The next link of a robot arm bolts against this plate, the front face of a hollow joint. All depths run rearward from that face.

- Behind it, at 3 mm, a 31 mm gear ring with a centring recess of 23.2 mm, 1.47 mm deep. An O-ring squeezed to 0.47 mm fills its bottom.
- Ten M2 link screws pass through on a 27 mm circle at 30 degree spacing. The places at 0 and 180 degrees hold the plate itself, with M2 heads of 3.5 x 1.3 mm that must stay below the face.
- A 2 mm dowel stands 1 mm out of the gear ring at 105 degrees, same circle.
- It carries a cable tube, 5 mm bore, whose 12.98 mm flange lies from 0.8 to 1.6 mm.
- A motor shaft's 9 mm tip starts at 2.2 mm. A 9 x 13 x 3 seal must keep gear grease from it. A cam turns at 5 mm.
- Peak torque 4.8 N m; 1,500 plates a year.

The link's screws clamp straight through the plate, so I want a strong, light metal: 7075-T6. It is turned, with the centring spigot and the stepped bore in one chucking, then milled and drilled.

The disc is 31 mm across and 3 mm thick. A 23.18 mm spigot, 1 mm long, centres it and leaves the O-ring its 0.47 mm. A single 13 mm bore from the rear takes the tube's flange and then the seal, so tube and seal share an axis. It stops 0.8 mm short of the face, where only the 5 mm cable hole goes on. A 15 mm hub carries the bore to 4.6 mm, enough for the whole seal and still 0.4 mm off the cam.

Two open notches, 4.2 mm wide and 1.8 mm deep, sink the retaining heads 0.5 mm below the face and leave 1.2 mm under them. Twelve 2.2 mm holes serve all the screws. The dowel hole is blind, 1.3 mm deep, so the face stays closed there.

CAD program (CadQuery, mm):

```python
"""Output plate."""

import math
import cadquery as cq

BODY_D = 40
OUTPUT_D = 31
THROUGH_D = 5
EDGE = 0.15  # broken edge
LEAD = 0.3  # lead-in chamfer
PILOT_PLAY = 0.02  # comes off each spigot
PLATE_T = 3
M2_CLEAR = 2.2
MOUTH = 0.4  # a hole's chamfer is this much wider than the hole
DOWEL_D = 2
DOWEL_SLIP = 2.05
OUTPUT_PCD, OUTPUT_HOLES = 27, 12
NOTCH_W, NOTCH_DEEP, NOTCH_R = 4.2, 1.8, 0.8
NOTCH_RIM_D = OUTPUT_D + 0.1  # the rounded corners run out just beyond the rim
NOTCH_ANGLES = (0, 180)
OUTPUT_DOWEL_ANGLE = 105
PLATE_DOWEL_DEEP = 1.3
SPLINE_SEAT_D = 23.2
PLATE_PILOT = 1
TIP_SEAL_OD, TIP_SEAL_W, PLATE_HUB_D = 13, 3, 15
TUBE_Z = 0.8
TUBE_FLANGE_T = 0.8
Z_TIP_SEAL = TUBE_Z + TUBE_FLANGE_T
PLATE_PILOT_Z, PLATE_L = PLATE_T + PLATE_PILOT, Z_TIP_SEAL + TIP_SEAL_W


def land(d, z0, z1, front=0, rear=0):
    """One diameter of a turned profile from z0 to z1, with the chamfers of its two ends, as corners (diameter, z, chamfer)."""
    return [(d, z0, front), (d, z1, rear)]


PLATE_OUTSIDE = (land(OUTPUT_D, 0, PLATE_T, LEAD, EDGE) + land(SPLINE_SEAT_D - PILOT_PLAY, PLATE_T, PLATE_PILOT_Z, rear=EDGE)
                 + land(PLATE_HUB_D, PLATE_PILOT_Z, PLATE_L, rear=EDGE))
PLATE_INSIDE = land(THROUGH_D, 0, TUBE_Z, front=EDGE) + land(TIP_SEAL_OD, TUBE_Z, PLATE_L, rear=LEAD)


def chamfered(corners):
    """A closed run of corners (diameter, z, chamfer) as points (radius, z)."""
    points = []
    for k, (d, z, size) in enumerate(corners):
        if not size:
            points.append((d / 2, z))
            continue
        for d1, z1, _ in (corners[k - 1], corners[(k + 1) % len(corners)]):
            share = size / math.hypot((d1 - d) / 2, z1 - z)
            points.append(((d + (d1 - d) * share) / 2, z + (z1 - z) * share))
    return points


def polar(radius, angle):
    return radius * math.cos(math.radians(angle)), radius * math.sin(math.radians(angle))


plate = (
    cq.Workplane("XZ")
    .polyline(chamfered(PLATE_OUTSIDE + PLATE_INSIDE[::-1]))
    .close()
    .revolve(360, (0, 0), (0, 1))
)

face = (
    cq.Sketch()
    .circle(NOTCH_RIM_D / 2)
    .push([polar(OUTPUT_D / 2, angle) for angle in NOTCH_ANGLES])
    .slot(OUTPUT_D - OUTPUT_PCD, NOTCH_W, mode="s")
    .reset()
    .vertices(">X or <X")
    .fillet(NOTCH_R)
    .reset()
)

# the two notches
notches = (
    cq.Workplane("XY")
    .circle(BODY_D / 2)
    .extrude(NOTCH_DEEP)
    .cut(cq.Workplane("XY").placeSketch(face).extrude(NOTCH_DEEP))
)
plate = plate.cut(notches)

plate = (
    plate.faces("<Z")
    .workplane(origin=(0, 0, 0))
    .polarArray(OUTPUT_PCD / 2, 0, 360, OUTPUT_HOLES)
    .cskHole(M2_CLEAR, M2_CLEAR + MOUTH, 90)
)
plate = (
    plate.copyWorkplane(cq.Workplane("XY", origin=(0, 0, PLATE_T)))
    .pushPoints([polar(OUTPUT_PCD / 2, OUTPUT_DOWEL_ANGLE)])
    .cskHole(DOWEL_SLIP, DOWEL_D + MOUTH, 90, PLATE_DOWEL_DEEP)
)

result = plate
```
